Centres a turning disc magnet on its drive rotor.

- Datum: underside of the rotor's cross bar, on the rotor's axis, z up.
- The bar is 5 mm thick with a hole of 7.98. Above it the drive shaft has a seat of 8.03 mm, up to z = 9.5.
- An M5 screw comes down through the shaft and ends at z = 2.9. It must pull bar and shaft together through this part.
- The magnet lies from z = −1 to −24 and has a hole of 10.05 with a 0.5 chamfer at each end. It has 0.5 mm of room to the wall around it.
- Two drive pins of 5 mm reach down to z = −21. They enter grooves in the magnet, 5.3 wide with a 0.8 chamfer at each end. They must not meet the magnet before it is centred.
- The part stands between two magnetic poles and must not carry flux.
- 600 a year.

One turned piece can centre the magnet, line up bar and shaft, and serve as the nut for the M5 screw. Stainless 303 keeps it out of the magnetic circuit and turns and taps easily.

The lower part is 10 mm in diameter, 0.05 under the magnet's hole, so the magnet can shift by only 0.025 of its 0.5 mm to the wall. It is 22.5 long, so it enters the magnet 1.5 mm ahead of the pins. A 1 mm chamfer on the nose helps it find the hole. That chamfer and the hole's own 0.5 take up the 1.5, so the magnet is centred just as the pins reach its face. The spare lies in the grooves: at the face a pin has (5.3 + 2 × 0.8 − 5) / 2 = 0.95 on each side, more than the 0.5 the magnet can be off, so a pin that comes slightly early still touches nothing.

Above the shoulder, a spigot of 8.006 presses into the bar and stands 4 mm into the shaft's seat, with 0.5 spare above. Its M5 thread is 8.5 deep and the screw engages 6.1. The ring of metal round the thread, π/4 × (8² − 5²) = 31 mm², is more than twice the screw's own 14.

Both diameters are ground, since the spigot's press in the bar is only 0.026 and the lower part's play in the magnet only 0.05.

The part in CadQuery (millimetres):

```python
"""Magnet pilot. Non-magnetic. It centres the turning magnet on the rotor's ball bearings; its spigot passes the bar into the shaft, and takes the rotor's screw."""

from math import radians, tan
import cadquery as cq

THREADS = {2: (0.4, 1.6), 3: (0.5, 2.5), 4: (0.7, 3.3), 5: (0.8, 4.2), 6: (1, 5), 8: (1.25, 6.8)}
RUN_OUT = 2.5  # pitches of core hole under a blind thread
DRILL_POINT = 118
MOUTH = 0.3  # chamfer at the thread's mouth
LEAD_IN = 0.5  # chamfer on the spigot's end
JOURNAL_PRESS = 0.006
PILOT_D, PILOT_L, PILOT_NOSE, PILOT_TAP_DEPTH = 10, 22.5, 1, 8.5  # it enters the magnet ahead of the pins
SPIGOT_D = 8
SPIGOT_L = 9


def turned(outline):
    """A solid of revolution about z from (radius, z) corners."""
    return cq.Workplane("XZ").polyline(outline).close().revolve(360, (0, 0), (0, 1))


def point_length(d):
    return d / 2 / tan(radians(DRILL_POINT / 2))


def core_depth(size, depth):
    return depth + RUN_OUT * THREADS[size][0]


def tapped_hole(size, depth):
    """A blind thread down from z = 0 over its core hole."""
    r, core, bottom = size / 2, THREADS[size][1], core_depth(size, depth)
    return turned([(0, 0), (r + MOUTH, 0), (r, -MOUTH), (r, -depth), (core / 2, -depth), (core / 2, -bottom), (0, -bottom - point_length(core))])


def pilot_profile():
    """(radius, z) from the nose up to the spigot's end; the shoulder lies on z = 0."""
    pilot, spigot = PILOT_D / 2, (SPIGOT_D + JOURNAL_PRESS) / 2
    return [(pilot - PILOT_NOSE, -PILOT_L), (pilot, PILOT_NOSE - PILOT_L), (pilot, 0), (spigot, 0), (spigot, SPIGOT_L - LEAD_IN), (spigot - LEAD_IN, SPIGOT_L)]


pilot = turned([(0, -PILOT_L), *pilot_profile(), (0, SPIGOT_L)])

result = pilot.cut(tapped_hole(5, PILOT_TAP_DEPTH).translate((0, 0, SPIGOT_L)))
```
